Where a humanoid robot's elbow bends, the gap between its covers shows the bare housing of the elbow drive, which needs a smooth cover that people may touch; 200 a year, indoors. The housing is 68 mm across. Measured back from its mounting face, where the arm's frame begins, the housing and its end shield run for 50 mm, followed by the drive's circuit board and a rear cap that must come off for service, while a bridge of the frame passes 39 mm from the drive's axis and the forearm's cover swings round at 51 mm.

A plain sleeve does this. Its bore is 68.3 mm, which leaves 0.15 mm all round for the adhesive that holds it on the housing. Its outside is 76 mm, because the frame's bridge passes at 39 mm and 1 mm has to stay free. The wall that results is 3.85 mm, stiff enough to be leaned on.

It is 50 mm long and ends where the circuit board begins. The rear cap can then be taken off with the sleeve in place. So can the board, once its leads are unsoldered and the encoder's magnet ring is off the cable tube: the ring is glued on behind the board and, at 11 mm across, does not pass the board's 9 mm hole.

The edge at the frame has a 1 mm chamfer and the rear edge, which stands free, one of 2.5 mm, so no sharp rim meets a finger.

The sleeve is sintered from PA12 and painted, which gives it the same surface as printed covers beside it.

The model, in OpenSCAD:

```openscad
// Elbow cap. A sleeve on the elbow drive, seen in the gap of the upper arm; z = 0 is that drive's output face.

$fn = 180;

od = 68;    // of the drive
plate = 6;  // thickness of the link that it is screwed to
seat = -plate - 1;

BOND = 0.15;  // for epoxy, round what is set in a sintered piece

bore = od / 2 + BOND;  // radius
outside = od / 2 + 4;  // radius
length = 50;
front_chamfer = 1;
back_chamfer = 2.5;

module cap() {
    back = seat - length;
    rotate_extrude()
        polygon([
            [bore, back],
            [outside - back_chamfer, back],
            [outside, back + back_chamfer],
            [outside, seat - front_chamfer],
            [outside - front_chamfer, seat],
            [bore, seat]
        ]);
}

cap();
```
